Outer arm of a SCARA robot. Datum: elbow axis, heights above the robot's mounting face; 400 a year.
- Elbow reducer: 115 mm body, seat 519, twelve M5 on 132 mm. The neck's shoulder below ends at 503.5.
- Spline unit, x 475: 66 mm body, seat 525, six M5 on 75 mm.
- Screw housing, x 405: 38 mm body, seat 525, M5 at (±10, ±42), dowels at y ±43.
- Pillar: seat 539, M6 at x 338 and 368.5, y ±42; dowels at x 353.25.
- Motor plates, x 140 and 209: undersides 536 and 565, M5 at (±22, ±51).
- Belt, 15 mm wide, centred at 514.5, from x 140 to 405. Sliding idler housing, 38 mm, x 273.
- Stop foot 24 x 50 x 14 mm, radius 91 mm, 38°.
- Harness bracket, x -98 to -76, seat 519.
- Setting pins, from below: 6 mm at radius 66 mm, 165° (elbow's zero) and 15° (elbow folded for transport); 4 mm at x 518 (zero of the shaft's turn).
- Earth lug: M4 at (90, -48), seat 539.
- Covers above and below, M4; user's M4 holes outside.
- Load: 20 kg at x 475, 210 N m twist.

So many seats on one stiff body call for a casting; at 400 a year that is sand-cast A356 with machined pads. The part is an open tray, so it draws from the mould and most units go in from above.

An open tray is weak in twist, and side force on the tool's shaft twists it. The belt therefore runs in a channel in the underside, 13.5 mm deep, with a 9.5 mm deck closed above it. Solid shoulders beside the channel join deck and side walls. The deck opens only where the motor pulley, idler, guide rail and screw need it.

The side walls are about 13 mm thick along the middle. Their rim rises toward the rear at 2.7°, from 551 mm at the nose to 577.5 at the elbow, where bending is greatest, and 583 at the tail's end.

The tail's underside is at 505, 1.5 mm above the neck; the rest is at 511. The stop's foot lies in a pocket, so the casting takes its blow. Round openings for motor pulley and idler are lengthened by 4 mm for belt tension.

The part in CadQuery (millimetres):

```python
"""Second arm."""

import math
import cadquery as cq

ARM2 = 475
PITCH = {3: 0.5, 4: 0.7, 5: 0.8, 6: 1, 8: 1.25, 10: 1.5, 12: 1.75}
CLEAR = {3: 3.4, 4: 4.5, 5: 5.5, 6: 6.6, 8: 9}
DRAFT, CAST_FILLET = 1.2, 4  # castings: degrees, inside corners
PILOT_PLAY = 0.15
FLOAT = 0.4
DOWEL = (4, 12)
DOWEL_HOLE = 8
ZERO_PIN = 6
J2_ZERO = (66, 165)
J2_FOLDED = 150
J4_ZERO, J4_PIN = 43, 4
STOP_SCREW = 8
STOP_CBORE = (14, 8.5)
J2_BLOCK = dict(plate=(24, 50, 14), tooth=(24, 14, 18), holes=[(-3, -17.5), (-3, 17.5)])
PLATE_CORNER = 5
BLOCK_R = 91
BLOCK_ANGLE = 38
BLOCK_SEAT = 532
FRAME_PLAN = [(562, 0, 300), (558, 41, 8), (470, 66.5, 400), (380, 77, 600), (128, 77, 18), (100, 86, 40), (-20, 86, 400), (-110, 77, 14)]
FRAME_ROOM = [(553, 0, 200), (550, 34, 8), (469, 54, 400), (380, 63.5, 600), (126, 63.5, 18), (98, 77, 40), (-20, 77, 400), (-102, 69, 8)]
FRAME_LOW, TAIL_LOW, TAIL_X, FLOOR_TOP, SEAT_Z, FRAME_HIGH = 511, 505, 124, 517.5, 519, 590
RIM_FRONT, RIM_SLOPE = 551, 2.7  # the rim rises toward the rear, degrees
COVER_SCREWS = [(x, s * y) for x, y in ((547, 35.5), (412, 65.5), (128, 69.5), (-98, 66)) for s in (-1, 1)]
COVER_BOSS = 13
BENCH_X, BENCH_Y, BENCH_TOP, BENCH_RELIEF = (30, 520), 80, 534, 76
BAY_X, BAY_Y = 381, 53  # before the pillar, the bench leaves a bay for the ball screw and the spline unit
HAUNCH_PLAN, HAUNCH_DROP = [(179, 80, 0), (179, 29.5, 6), (228, 29.5, 10), (258, 46, 10), (314, 46, 10), (324, BAY_Y + 1, 10), (519, BAY_Y + 1, 0), (519, 80, 0)], 6
CHANNEL_R, CHANNEL_TOP, WINDOW_X, WINDOW_CORNER, PULLEY_HOLE = 34.5, 524.5, 332, 11, 58  # J3's belt runs in a channel under the deck, which is open upward from the guide rail on
NOTCH_W, NOTCH_Z = 78, 540  # for the brake button and the hand's outlets
FRONT_HOLES, SIDE_HOLES = [(-9, 543), (9, 543)], [(x, z) for x in (140, 246) for z in (520, 549)] + [(404, 524), (420, 524)]  # M4, for the user's brackets
NOSE_PLAN = [(553, 0, 300), (551, 27, 3), (534, 29, 5), (531, 43, 5), (470, 60, 300), (380, 69, 600), (140, 69, 12), (140, 38, 4), (102, 38, 25)]  # its tongue under the J3 motor
NOSE_EARS, NOSE_SCREWS = [(542, -35), (542, 35)], [(x, y) for x in (153, 322) for y in (-56, 56)]
J2 = dict(size=32, ratio=50, rated=76, peak=216, od=147, flange=11, pcd=132, m=5, body=115, depth=32.5, out_z=25, low=-39.5, bore=36, shaft=44, out_d=97, out_pcd=72, in_d=54, in_pcd=45,
          torque=2.4, stator=100, stack=15, winding=6, gap_d=75, rotor=62, rim=2.5, barrel=122, tail=112, flange_seal=119, out_seal=85, lead=47, lead_angle=20, cap_turn=120)
REDUCER_N = 12
TIGHT = 0.03
HTD5 = dict(pitch=5, width=15, back=1.17, land=0.57, tooth=[(0.58, 1.94), (1.07, 1.6), (1.44, 0.97), (1.55, 0)], face=16.6, groove=3.2, depth=2.2, tip=0.48)
HTD3 = dict(pitch=3, width=15, back=0.8, land=0.38, tooth=[(0.35, 1.15), (0.65, 0.94), (0.88, 0.55), (0.95, 0)], face=16.4, groove=2, depth=1.3, tip=0.26)
LIFT_BELT = dict(HTD5, teeth=142, large=40, small=32, z=514.5)
ROLL_BELT = dict(HTD5, width=20, face=21.6, teeth=123, large=64, small=18, z=494)
MOTOR_BELT = dict(HTD3, teeth=100, large=84, small=20, z=551)
RACE_D = 66
RACE_SEAT = 525
RACE_PCD = 75
RACE_BOSS = 84
SCREW_X = 405
POT_W = 44
POT_SCREWS, POT_DOWELS = [(x, y) for x in (-10, 10) for y in (-42, 42)], [(0, -43), (0, 43)]
PILLAR_X = (327.5, 379)
PILLAR_Z = (539, 1034)
PILLAR_W = 98
PILLAR_LEG = 14
PILLAR_EDGE = 10.5
PILLAR_CBORE = (11, 7)
IDLER_D = 38
IDLER_SCREW = 27
SLIDE = 2
LIFT_MOTOR, ROLL_MOTOR = dict(length=135, shaft=14, z=541), dict(length=114, shaft=11, z=570)
MOTOR_PLATE, MOTOR_POSTS, POST_W, POST_IN, POST_STOCK = (68, 120, 5), [(x, y) for x in (-22, 22) for y in (-51, 51)], 14, 44, 2
BRACKET_W = 84
BRACKET_X = -98
BRACKET_TOE = -76
ARM_EARTH = (90, -48)
BRACKET_SCREWS = [(-84, -30), (-84, 30)]


def tan(degrees):
    return math.tan(math.radians(degrees))


def polar(r, degrees):
    return r * math.cos(math.radians(degrees)), r * math.sin(math.radians(degrees))


def bolt_circle(pcd, n, start=0):
    return [polar(pcd / 2, start + k * 360 / n) for k in range(n)]


def drill_depth(d, thread):
    """Blind holes are drilled three pitches deeper than their thread."""
    return thread + 3 * PITCH[d]


def level(z):
    return cq.Workplane("XY", origin=(0, 0, z))


def sunk(body, plane, points, d, depth):
    """Flat-bottomed holes from a workplane, along its normal; a negative depth goes against it."""
    return body.copyWorkplane(plane).pushPoints(points).circle(d / 2).cutBlind(depth)


def tapped(body, plane, points, d, thread):
    """Blind tapped holes from a workplane; the sign of the thread's depth is the way."""
    drill = math.copysign(drill_depth(d, abs(thread)), thread)
    body = sunk(body, plane, points, d, thread)
    return sunk(body, plane, points, d - PITCH[d], drill)


def outline(plane, rows):
    """A closed wire on a workplane, through rows of x, y and corner radius."""
    corners = []
    for before, (x, y, r), after in zip(rows[-1:] + rows, rows, rows[1:] + rows[:1]):
        corner = cq.Vector(x, y)
        a = cq.Vector(before[0] - x, before[1] - y).normalized()
        b = cq.Vector(after[0] - x, after[1] - y).normalized()
        half = a.getAngle(b) / 2
        middle = corner + (a + b).normalized() * (r / math.sin(half) - r)
        corners.append((r, corner + a * (r / math.tan(half)), middle, corner + b * (r / math.tan(half))))
    last = corners[-1][3]
    path = plane.moveTo(last.x, last.y)
    for r, start, middle, end in corners:
        path = path.lineTo(start.x, start.y)
        if r:
            path = path.threePointArc((middle.x, middle.y), (end.x, end.y))
    return path.close()


def both_sides(half):
    """A half outline, completed about the x axis."""
    return [r[:3] for r in half] + [(r[0], -r[1], r[2]) for r in half[::-1] if r[1]]


def drafted(rows, z0, z1, draft):
    """An outline at z0, drawn to z1 with draft: it narrows on the way."""
    return outline(level(z0), rows).extrude(z1 - z0, taper=draft)


def cone(r0, r1, height, x, y, z):
    """An upright cone on its foot."""
    return cq.Workplane(obj=cq.Solid.makeCone(r0, r1, height, cq.Vector(x, y, z)))


def oblong(w, h, r, x=0, y=0):
    return [(x + a * w / 2, y + b * h / 2, r) for a, b in ((1, -1), (1, 1), (-1, 1), (-1, -1))]


def pitch_r(belt, pulley):
    return belt[pulley] * belt["pitch"] / (2 * math.pi)


def centres(belt):
    """The distance between the pulleys at which the belt is taut."""
    r1, r2, c = pitch_r(belt, "large"), pitch_r(belt, "small"), belt["teeth"] * belt["pitch"] / 3
    for _ in range(20):
        a = math.asin((r1 - r2) / c)
        c = (belt["teeth"] * belt["pitch"] - r1 * (math.pi + 2 * a) - r2 * (math.pi - 2 * a)) / (2 * math.cos(a))
    return round(c, 2)


IDLER_X = ARM2 - centres(ROLL_BELT)
ROLL_X = IDLER_X - centres(MOTOR_BELT)
LIFT_X = SCREW_X - centres(LIFT_BELT)
LEDGES = [(LIFT_X, LIFT_MOTOR["z"] - MOTOR_PLATE[2]), (ROLL_X, ROLL_MOTOR["z"] - MOTOR_PLATE[2])]
LEG_Y = (PILLAR_W - PILLAR_LEG) / 2
PILLAR_SCREWS = [(x, s * LEG_Y) for x in (PILLAR_X[0] + PILLAR_EDGE, PILLAR_X[1] - PILLAR_EDGE) for s in (-1, 1)]
PILLAR_DOWELS = [(sum(PILLAR_X) / 2, s * LEG_Y) for s in (-1, 1)]
RACE_SCREWS = bolt_circle(RACE_PCD, 6, 30)
BLOCK_HOLES = [(BLOCK_R + x, y) for x, y in J2_BLOCK["holes"]]  # before the block is turned to its angle
ELBOW_ZEROS = [polar(J2_ZERO[0], J2_ZERO[1] - turn) for turn in (0, J2_FOLDED)]
TONGUE = both_sides([(TAIL_X + 10, NOSE_PLAN[-1][1] + 1, 0), (NOSE_PLAN[-1][0] - 1, NOSE_PLAN[-1][1] + 1, NOSE_PLAN[-1][2] + 1)])  # the seat of the nose cover runs on into the tail
SEATS = [(oblong(BRACKET_TOE - BRACKET_X, BRACKET_W, 8, (BRACKET_TOE + BRACKET_X) / 2), FLOOR_TOP, SEAT_Z),
         *[(oblong(POT_W - 6, 16, 5, SCREW_X, math.copysign(CHANNEL_R + 8, y)), RACE_SEAT - 2, RACE_SEAT) for _, y in POT_DOWELS],
         *[(oblong(PILLAR_X[1] - PILLAR_X[0] + 2, 16, 5, x, y + math.copysign(1, y)), BENCH_TOP, PILLAR_Z[0]) for x, y in PILLAR_DOWELS],
         (oblong(20, 20, 6, *ARM_EARTH), BENCH_TOP, PILLAR_Z[0])]


def frame_side(x):
    """Half the frame's width."""
    (x1, y1, _), (x0, y0, _) = next(pair for pair in zip(FRAME_PLAN, FRAME_PLAN[1:]) if pair[1][0] <= x)
    return y0 + (y1 - y0) * (x - x0) / (x1 - x0)


def rim_z(x):
    return RIM_FRONT + (FRAME_PLAN[0][0] - x) * tan(RIM_SLOPE)


RIM = cq.Plane(origin=(0, 0, rim_z(0)), xDir=(1, 0, -tan(RIM_SLOPE)), normal=(tan(RIM_SLOPE), 0, 1))


def below_rim(body, drop=0):
    """What a body has under the rim, or lower by the drop."""
    return body.cut(cq.Workplane(RIM).workplane(offset=-drop).rect(4 * ARM2, ARM2).extrude(ARM2))


def bench(draft):
    back, front = BENCH_X
    height = BENCH_TOP - FLOOR_TOP
    deck = drafted(both_sides([(BAY_X, BAY_Y, 4), (front, BAY_Y, 0), (front, BENCH_Y, 0), (back, BENCH_Y, 0)]), FLOOR_TOP, BENCH_TOP, draft)
    return deck.cut(cone(BENCH_RELIEF, BENCH_RELIEF + height * tan(draft), height, 0, 0, FLOOR_TOP))


def frame_room():
    """The hollow of the frame, around all that stands in it."""
    draft = 1.5 * DRAFT
    room = drafted(both_sides(FRAME_ROOM), FRAME_HIGH, FLOOR_TOP, draft * 0.85)
    room = room.faces("<Z").edges().fillet(CAST_FILLET / 2)
    for x, y in COVER_SCREWS:
        room = room.cut(cone(COVER_BOSS / 2 + 1.6, COVER_BOSS / 2 - 0.4, FRAME_HIGH - FLOOR_TOP, x, y, FLOOR_TOP))
    for x, top in LEDGES:
        for dx, y in MOTOR_POSTS:
            room = room.cut(drafted(oblong(POST_W + 2, 32, 6, x + dx, math.copysign(POST_IN + 15, y)), FLOOR_TOP, top + POST_STOCK, draft))
    haunch = below_rim(drafted(HAUNCH_PLAN, BENCH_TOP, rim_z(HAUNCH_PLAN[0][0]), draft), HAUNCH_DROP)
    room = room.cut(haunch).cut(haunch.mirror("XZ")).cut(bench(draft))
    for rows, foot, top in SEATS:
        room = room.cut(drafted(rows, foot, top, 3 * draft))
    room = room.cut(cone(J2["od"] / 2 - 2, J2["od"] / 2 - 2 - (SEAT_Z - FLOOR_TOP) * tan(3 * draft), SEAT_Z - FLOOR_TOP, 0, 0, FLOOR_TOP))
    room = room.cut(drafted(oblong(BENCH_X[1] - BAY_X + 4, 2 * BENCH_Y, 0, (BENCH_X[1] + BAY_X) / 2), FLOOR_TOP, RACE_SEAT - 2, draft))  # the bay's floor
    return room.cut(cone(RACE_BOSS / 2 - 0.5, RACE_BOSS / 2 - 1, 2, ARM2, 0, RACE_SEAT - 2))


def frame_blank():
    """The frame before its holes."""
    frame = below_rim(drafted(both_sides(FRAME_PLAN), TAIL_LOW, FRAME_HIGH, DRAFT)).cut(frame_room())
    notch = [(-NOTCH_W / 2, FRAME_HIGH + 5, 0), (2 - NOTCH_W / 2, NOTCH_Z, 6), (NOTCH_W / 2 - 2, NOTCH_Z, 6), (NOTCH_W / 2, FRAME_HIGH + 5, 0)]
    return frame.cut(outline(cq.Workplane("YZ", origin=(BRACKET_X, 0, 0)), notch).extrude(-20))


frame = frame_blank()
frame = frame.cut(level(FRAME_LOW - 10).center(TAIL_X, 0).box(2 * ARM2, 200, 10, centered=(False, True, False)))
frame = frame.cut(outline(level(TAIL_LOW), TONGUE).extrude(FRAME_LOW - TAIL_LOW))

# elbow reducer, stop block, harness bracket and earth lug
frame = sunk(frame, level(SEAT_Z), [(0, 0)], J2["body"] + PILOT_PLAY, TAIL_LOW - SEAT_Z)
frame = sunk(frame, level(SEAT_Z), bolt_circle(J2["pcd"], REDUCER_N), 5, TAIL_LOW - SEAT_Z)
frame = sunk(frame, level(SEAT_Z), ELBOW_ZEROS, ZERO_PIN, TAIL_LOW - SEAT_Z)
plate_w, plate_h, plate_t = J2_BLOCK["plate"]
stop = (
    outline(level(TAIL_LOW), oblong(plate_w + PILOT_PLAY, plate_h + PILOT_PLAY, PLATE_CORNER, BLOCK_R))
    .extrude(plate_t)
    .union(level(BLOCK_SEAT).pushPoints(BLOCK_HOLES).circle(CLEAR[STOP_SCREW] / 2).extrude(TAIL_LOW - BLOCK_SEAT))
    .union(level(BLOCK_SEAT).pushPoints(BLOCK_HOLES).circle(STOP_CBORE[0] / 2).extrude(STOP_CBORE[1]))
)
frame = frame.cut(stop.rotate((0, 0, 0), (0, 0, 1), BLOCK_ANGLE))
frame = sunk(frame, level(TAIL_LOW), BRACKET_SCREWS, CLEAR[4], SEAT_Z - TAIL_LOW)
frame = sunk(frame, level(TAIL_LOW), BRACKET_SCREWS, 8, 5)
frame = tapped(frame, level(PILLAR_Z[0]), [ARM_EARTH], 4, -8)

# motor ledges
for x, top in LEDGES:
    posts = [(x + dx, y) for dx, y in MOTOR_POSTS]
    frame = frame.copyWorkplane(level(top)).pushPoints(posts).rect(POST_W + 4, 20).cutBlind(2 * POST_STOCK)
    frame = tapped(frame, level(top), posts, 5, -12)

# channel of J3's belt; the motor's pulley and the intermediate shaft's housing slide in its roof
frame = frame.cut(
    level(FRAME_LOW)
    .center((LIFT_X + SCREW_X) / 2, 0)
    .slot2D(SCREW_X - LIFT_X + 2 * CHANNEL_R, 2 * CHANNEL_R)
    .extrude(CHANNEL_TOP - FRAME_LOW)
)
# the stretch of the channel that is open upward
frame = frame.cut(
    level(CHANNEL_TOP)
    .moveTo(SCREW_X, -CHANNEL_R)
    .threePointArc((SCREW_X + CHANNEL_R, 0), (SCREW_X, CHANNEL_R))
    .lineTo(WINDOW_X + WINDOW_CORNER, CHANNEL_R)
    .tangentArcPoint((-WINDOW_CORNER, -WINDOW_CORNER))
    .lineTo(WINDOW_X, WINDOW_CORNER - CHANNEL_R)
    .tangentArcPoint((WINDOW_CORNER, -WINDOW_CORNER))
    .close()
    .extrude(BENCH_TOP - CHANNEL_TOP)
)
for x, width in ((LIFT_X, PULLEY_HOLE), (IDLER_X, IDLER_D + FLOAT)):
    frame = frame.cut(level(CHANNEL_TOP).center(x, 0).slot2D(2 * SLIDE + width, width).extrude(BENCH_TOP - CHANNEL_TOP))
frame = sunk(frame, level(BENCH_TOP), [(IDLER_X + s * IDLER_SCREW, 0) for s in (-1, 1)], 5, CHANNEL_TOP - BENCH_TOP)

# ball screw, pillar and spline nut
frame = sunk(frame, level(RACE_SEAT), [(SCREW_X + x, y) for x, y in POT_SCREWS], 5, FRAME_LOW - RACE_SEAT)
frame = sunk(frame, level(RACE_SEAT), [(SCREW_X + x, y) for x, y in POT_DOWELS], DOWEL[0] - TIGHT, -DOWEL_HOLE)
frame = sunk(frame, level(FRAME_LOW), PILLAR_SCREWS, CLEAR[6], PILLAR_Z[0] - FRAME_LOW)
frame = sunk(frame, level(FRAME_LOW), PILLAR_SCREWS, *PILLAR_CBORE)
frame = sunk(frame, level(PILLAR_Z[0]), PILLAR_DOWELS, DOWEL[0] - TIGHT, -DOWEL_HOLE)
frame = sunk(frame, level(RACE_SEAT), [(ARM2, 0)], RACE_D + FLOAT, FRAME_LOW - RACE_SEAT)
frame = sunk(frame, level(RACE_SEAT), [(ARM2 + x, y) for x, y in RACE_SCREWS], 5, FRAME_LOW - RACE_SEAT)
frame = sunk(frame, level(FRAME_LOW), [(ARM2 + J4_ZERO, 0)], J4_PIN, DOWEL_HOLE)

# covers, and the user's brackets
for x, y in COVER_SCREWS:
    frame = tapped(frame, level(rim_z(x) + 1), [(x, y)], 4, -11)
frame = tapped(frame, level(FRAME_LOW), NOSE_EARS + NOSE_SCREWS, 4, 9)
frame = sunk(frame, cq.Workplane("YZ", origin=(FRAME_PLAN[0][0], 0, 0)), FRONT_HOLES, 4, -18)
for x, z in SIDE_HOLES:
    for s in (-1, 1):
        frame = tapped(frame, cq.Workplane("XZ", origin=(0, s * frame_side(x), 0)), [(x, z)], 4, s * 9)

result = frame
```
